Please design the seal under a rover's equipment lid. It keeps blown sand out of the electronics, and the lid is opened for every battery change.

The lid is 1.5 mm sheet. It rests on a flat aluminium rim, 241 x 487 mm outside with 18.5 mm corners and 10 mm wide all round. Eight M3 screws hold it, each through a round spacer 6 mm in diameter and 2 mm high, which sets the gap between rim and lid.

From the rim's centre, the spacers stand 115.5 mm to either side at -175, +25 and +220 mm along the length, and on the centre line 238.5 mm toward each end. The seal stays on the rim when the lid comes off. Two are used a year.

A thin sheet lid on screws up to 200 mm apart can't press a hard gasket evenly, so the seal is soft foam. It is 3 mm thick when free, and the spacers stop the lid at 2 mm. At the screws the squeeze is then always a third, however hard someone tightens them. Between them the foam bows the thin lid up a little and is squeezed less, but its own push can't lift the lid clear of it.

The ring covers the full 10 mm width of the rim, for the longest path against dust. Eight 6 mm holes fit round the spacers and leave 2 mm of foam on either side, so the seal isn't interrupted at the screws.

Self-adhesive sheet stays on the rim when the lid is lifted. For two a year a laser cuts the outline and holes in one piece, with no die to pay for and no joints at the corners.

The model, in CadQuery:

```python
"""Lid gasket. It lies on the rim at z = 0, and the rim's centre is at x = 0, y = 35."""

import cadquery as cq

BODY_W = 244
BODY_FRONT = -210
BODY_REAR = 280
BODY_R = 20
BODY_L, BODY_Y = BODY_REAR - BODY_FRONT, (BODY_FRONT + BODY_REAR) / 2
SKIN = 1.5
RAIL_W = 10
FOAM_T = 3
LID_SPACER_D = 6
RAIL_X = BODY_W / 2 - SKIN - RAIL_W / 2
COVER_SCREWS = [(side * RAIL_X, y) for side in (1, -1) for y in (-140, 60, 255)] + [(0, BODY_FRONT + SKIN + RAIL_W / 2), (0, BODY_REAR - SKIN - RAIL_W / 2)]


def body_block(inset, height):
    return (
        cq.Workplane("XY", origin=(0, BODY_Y, 0))
        .rect(BODY_W - 2 * inset, BODY_L - 2 * inset)
        .extrude(height)
        .edges("|Z")
        .fillet(BODY_R - inset)
    )


gasket = (
    body_block(SKIN, FOAM_T)
    .cut(body_block(SKIN + RAIL_W, FOAM_T))
    .faces(">Z")
    .workplane(origin=(0, 0, FOAM_T))
    .pushPoints(COVER_SCREWS)
    .hole(LID_SPACER_D)
)

result = gasket
```
